- One at each end of a hanging loop, where a tube and a lead follow a slide that moves 90 mm up and down. It must stop both from creeping.
- The tube is PTFE, 1.6 outside, and carries measured doses, so it must not be crushed, however hard the screw is tightened. The lead is 2.0 in diameter.
- Both run straight up along a flat metal tab with a tapped M2.5 hole. From the hole, the tab reaches 3 to one side, 8 to the other and 4.5 up.
- A tug of 5 N may come when the covers are off.
- Indoors, dry.
- 800 a year.

What matters is a squeeze that doesn't depend on the fitter's hand. The clamp therefore closes metal to metal on the tab, on both sides of the tube and lead, and its channels alone set the grip: nine tenths of each diameter, 1.44 deep for the tube and 1.8 for the lead. More torque changes nothing.

That needs a stiff material, so it is 6061, sawn from 3 mm flat bar, with the channels milled and one 2.9 hole drilled. The two channels lie side by side and open into each other, 3.8 and 5.6 from the screw. This keeps the clamp to 11 x 8, the width of the tab. About 1.5 of metal is left between hole and channel, 1.4 at the outer lip and 1.2 over the lead.

The part in CadQuery (millimetres):

```python
"""Loop clamp. z = 0 is the face that it is screwed to; its two channels pinch the dosing tube and the probe's lead."""

import cadquery as cq

PLATE = 3
LOOP_CLAMP, LOOP_TUBE, LOOP_LEAD, PROBE_LEAD, PINCH = (-3, 8, 8), 3.8, 5.6, 2, 0.1  # its ends and its two channels, from its screw; the share that it squeezes
DOSING_TUBE = 1.6
CLEAR = {2.5: 2.9, 3: 3.4, 4: 4.5, 5: 5.5}

LOOP_CHANNELS = {LOOP_TUBE: DOSING_TUBE, LOOP_LEAD: PROBE_LEAD}

near, far, width = LOOP_CLAMP
clamp = cq.Workplane("XY", origin=(near, 0, 0)).box(far - near, width, PLATE, centered=(False, True, False))
for u, d in LOOP_CHANNELS.items():
    channel = cq.Workplane("XY", origin=(u, 0, 0)).box(d, width, d * (1 - PINCH), centered=(True, True, False))
    clamp = clamp.cut(channel)
clamp = clamp.faces(">Z").workplane(origin=(0, 0, 0)).hole(CLEAR[2.5])

result = clamp
```
